The battery of a mobile robot is a soft-wrapped block, 270 x 104 x 111 high, 4.6 kg. Two steel straps hold it down on its tray. Each strap is 24 wide, crosses the battery's 104 width and leaves a gap of 2 above it. Inside, the strap is 105 wide, with small bend radii at both corners.

We need a part for that gap, one under each strap, 120 a year. It must keep the battery from moving when the robot rolls over sills, and keep the steel off the wrap. It should stay with the strap when the battery is changed.

If the robot is turned over for repair, the two straps carry the battery's whole weight, 45 N. The battery gets warm, but the place is dry.

The battery's height varies a little and its wrap is soft, so the gap wants something that gives. I use a strip of foam 3 thick. In the 2 mm gap it is squeezed by a third and holds the battery down without play.

The strip is 24 wide, like the strap, so the steel has no bare edge along the pad. It is 96 long, which ends it 4.5 short of the strap's inner sides at both ends and keeps it out of the bends, where it would ruck up. Over the last 4 of the battery's top at each end, and down its sides, where the gap is only 0.5, the strap stays bare, so its edges must be free of burrs. The corners are rounded by 2, so that they don't peel.

Turned over, the battery presses on two pads with 45/(2 x 24 x 96) = 0.01 MPa. That squeezes a soft packing foam by well over half, so the foam must be a firmer one, which pushes back with 0.02 to 0.04 MPa at a third and doesn't take a set when warm, such as microcellular polyurethane. The two pads then press with at least 0.02 x 2 x 24 x 96 = 92 N, twice the battery's weight, so it stays on its tray even upside down.

The pads are laser-cut from sheet and glued to the straps, so they lift away with them.

CAD program (FreeCAD, mm):

```python
"""Battery pad."""

import FreeCAD as App
import Part
from FreeCAD import Vector

BATTERY_PAD = (24, 96, 3)

length, width, height = BATTERY_PAD
pad = Part.makeBox(length, width, height, Vector(-length / 2, -width / 2, 0))

# Round the four upright corners
corners = [e for e in pad.Edges if abs(e.CenterOfMass.z - height / 2) < 1e-6]
result = pad.makeFillet(2, corners)

Part.show(result)
```
